About 70 W of heat has to leave a closed gear motor that runs whole shifts in rooms of up to 40 °C. A fan on the rear end of the rotor shaft is to draw air in through a grille and throw it outwards, where a cowl turns it forward along the motor.

Measured from the shaft shoulder that the fan rests on:

- The shaft end is 10 mm across, with a flat 4 mm from its axis. A retaining clip sits 15.2 mm behind the shoulder.
- The bearing hub of the end shield ends 1.5 mm in front.
- The grille's inner face is 20.2 mm behind, with openings between 8 and 30 mm radius.
- The cowl is 88.4 mm across its inner flats.

It turns at up to 1,500 r/min, in either direction, and must cool equally well in both. It must not rattle on the shaft, and is fitted by pushing it on from the rear. Yearly need: 30,000.

Because the motor reverses, the nine blades are straight and radial: curved ones would favour one direction. They stand on a 78 mm disc on the motor's side and are open towards the grille. At 78 mm the fan uses most of the cowl's width and still clears its flats by 5.2 mm. The 15 mm height leaves another 5.2 mm to the grille.

It is injection moulded in PA6. Everything draws along the axis, so the mould needs no slides. The disc is 2 mm thick and the blades 1.6 mm at their root, which keeps the wall even and limits sink marks. The blades taper by 0.75° a side.

The bore is D-shaped, so the shaft's flat drives the fan. Its rear 8 mm is 9.9 mm across, 0.1 mm tight on the shaft. That stretches the bore by 1%, which PA6 can bear, and stops rattle. The front 7 mm widens to just over 10 mm, so the fan starts easily on the shaft and tightens gradually. The 15 mm hub fits between shoulder and clip with 0.2 mm to spare.

The part in CadQuery (millimetres):

```python
"""Fan."""

import math

import cadquery as cq

FAN_D = 78
FAN_H = 15
FAN_WALL = 2
FAN_SEAT = 8
BLADES = 9
FAN_BORE, FAN_FLAT, FAN_HUB_D, FAN_TIGHT = 10, 4, 15, 0.1  # pushed on against rattle; the flat drives it and the clip keeps it


def bore(workplane, grow=0):
    """The D of the bore, grown all round."""
    r = (FAN_BORE - FAN_TIGHT) / 2 + grow
    flat = FAN_FLAT - FAN_TIGHT / 2 + grow
    y = math.sqrt(r**2 - flat**2)
    return workplane.moveTo(flat, -y).lineTo(flat, y).threePointArc((-r, 0), (flat, -y)).close()


disc = cq.Workplane("XY").circle(FAN_D / 2).extrude(FAN_WALL, taper=1)
hub = cq.Workplane("XY").circle(FAN_HUB_D / 2).extrude(FAN_H, taper=1)

blade_length = (FAN_D - FAN_HUB_D) / 2
blades = (  # radial, for either direction
    cq.Workplane("XY")
    .polarArray(FAN_D / 2 - 1 - blade_length / 2, 0, 360, BLADES)
    .rect(blade_length, 0.8 * FAN_WALL)
    .extrude(FAN_H, taper=0.75)
)

lead = FAN_H - FAN_SEAT
seat = bore(cq.Workplane("XY", origin=(0, 0, lead))).extrude(FAN_SEAT)
mouth = bore(
    bore(cq.Workplane("XY", origin=(0, 0, lead))).workplane(offset=-lead),
    grow=lead * math.tan(math.radians(0.5)),
).loft()

result = disc.union(hub).union(blades).cut(seat).cut(mouth)
```
